When the crew pushes the drone's 6.5 kg battery home, it runs against an upright metal flange. Something has to soften that stop and keep the battery from rattling in flight.

The flange is 96 mm wide and its top is 46 mm above the tray's underside. The battery's end is 106 mm wide and covers the flange, and its flat area starts 11.5 mm up. The space between flange and battery is 4 mm. Two M3 button heads, 5.7 mm across and 1.65 mm high, stand out of the flange into this space, 31 mm up and 8 mm either side of the middle. They must never touch the battery. Allow for the battery's full landing load of 380 N. Rain and sun; 60 a year.

The space is 4 mm, so the pad is cut from 4 mm rubber sheet. EPDM stands rain and sunlight, and a laser cuts the shape without a die.

It measures 90 x 26 mm and is centred on the two screws. That keeps it 3 mm inside the flange's sides and 2 mm below its top, so no edge hangs over to be caught by the incoming battery, and all of it meets the battery's flat area. Corners rounded 4 mm are slower to peel.

Two 8 mm holes clear the screw heads. The heads are 1.65 mm high, which leaves 2.35 mm of rubber standing proud of them. Under 380 N the pressure is 380 / 2,200 mm² = 0.17 MPa, too little to squeeze the pad down to the heads.

The part in CadQuery (millimetres):

```python
"""End pad. Lies flat: z = 0 goes against the flange, and the origin is midway between the two screws, 31 mm above the tray's underside."""

import cadquery as cq

END_PAD_T = 4
PAD_HOLE = 8
TRAY_STOP_W = 96
TRAY_STOP_H = 46
ARMING_H = 31
ARMING_SCREW = 8
width = TRAY_STOP_W - 6
depth = 2 * (TRAY_STOP_H - ARMING_H - 2)
thickness = END_PAD_T
corner = 4
holes = [(s * ARMING_SCREW, 0) for s in (1, -1)]
hole_d = PAD_HOLE

result = (
    cq.Workplane("XY")
    .rect(width, depth)
    .extrude(thickness)
    .edges("|Z")
    .fillet(corner)
    .faces(">Z")
    .workplane(origin=(0, 0, thickness))
    .pushPoints(holes)
    .hole(hole_d)
)
```
